A cable's braid ends in a nickel-plated tube, 8.1 mm outside and 10 mm long. Around it stands a metal bulkhead 2 mm thick, in two halves, which close to a 9.9 mm hole. Your part fills the ring between them and earths the tube to the bulkhead all the way round, with no gap for radio noise.

Three such cables lie side by side at 10.8 mm pitch. Along the tube there is 6.6 mm of room, centred on the bulkhead, as is the tube itself. The halves are closed by small screws, so the part must yield without much force. It stays squeezed for the life of the product, at up to 60 °C. Plan for 600,000 a year.

Spring fingers would touch only at points; a soft sleeve touches all round. I choose silicone filled with nickel-graphite, which conducts and keeps its spring when warm.

The ring is (9.9 - 8.1) / 2 = 0.9 mm wide. A wall of 1.2 mm is squeezed by 0.3 mm, a quarter of its thickness, which takes up scatter in the hole and the tube. Free, the sleeve is 10.5 mm across and clears its neighbour by 0.3 mm. A wall over 1.35 mm would touch it.

It is 6 mm long, so about 2 mm stands out on either side of the bulkhead. The room leaves only (6.6 - 6) / 2 = 0.3 mm at each end, so the sleeve must be pushed on against a stop that leaves 2 mm of the tube bare. With one plain section throughout, it can be extruded as tube and sliced to length with a knife, then pushed onto the metal.

The part in CadQuery (millimetres):

```python
"""Braid gasket. A conductive sleeve on the ferrule, drawn free. The bulkhead squeezes it, which earths the braid all round."""

import cadquery as cq

FERRULE_D = 8.1
GASKET_L = 6
GASKET_T = 1.2

gasket = (
    cq.Workplane("YZ")
    .circle(FERRULE_D / 2 + GASKET_T)
    .circle(FERRULE_D / 2)
    .extrude(GASKET_L)
)

result = gasket
```
